Background: a drone's spray tank is rotationally moulded in HDPE with a 3 mm wall. Metal lugs are screwed to its underside, and plastic threads would not last. A threaded insert is to be set afterwards into a blind pocket, which is moulded to suit it.

Requirements:
- Thread M5, for a 12 mm screw that first passes a 2 mm washer and a 2.5 mm lug.
- The lug's hole is 9.5 mm, and the screw may sit up to 2.25 mm off its centre. The lug must still bear on metal all round, never on the plastic.
- Face flush with the tank's underside.
- Up to 540 N sideways at one insert when the drone lands drifting.
- Must not turn when the screw is tightened.
- No more than 12 mm deep, to keep the boss in the tank short.
- Pesticide and rinse water.
- 1,600 a year.

The lug's oversized hole sets the flange. With the screw 2.25 mm off centre, the hole's edge lies 4.75 + 2.25 = 7 mm from the screw's axis. A 16 mm flange still gives 1 mm of metal there, so the screw clamps lug against steel and squeezes no HDPE.

I turn the insert from 303 stainless bar, which resists the spray and cuts easily. The flange is 1.5 mm thick. Below it an 8.08 mm shank, knurled against turning and melted into the pocket, brings the length to 10 mm, within the 12 mm allowed. Its end is chamfered to enter the pocket.

The M5 thread runs right through. The screw has 7.5 mm left for it, one and a half diameters. Sideways, flange and shank offer the plastic about 93 mm², so 540 N presses on it with 6 MPa on average.

The part in CadQuery (millimetres):

```python
"""Lug insert. Knurled, and melted into the tank; the lug is screwed against its flange, and so clamps no plastic. The shank's knurl is left out of the model."""

import cadquery as cq

LUG_INSERT = ((8, 0), (8, 1.5), (4, 1.5), (4, 11))
INSERT_SHORT, INSERT_GRIP = 1, 0.08  # the room left in a pocket, and a shank's interference under its knurl

(flange, seat), r, end = LUG_INSERT[1], LUG_INSERT[-1][0] + INSERT_GRIP / 2, LUG_INSERT[-1][1] - INSERT_SHORT
result = (
    cq.Workplane("XY")
    .circle(flange)
    .extrude(seat)
    .faces(">Z")
    .workplane()
    .circle(r)
    .extrude(end - seat)
    .faces(">Z")
    .edges()
    .chamfer(0.5)
    .faces(">Z")
    .workplane()
    .hole(5)
)
```
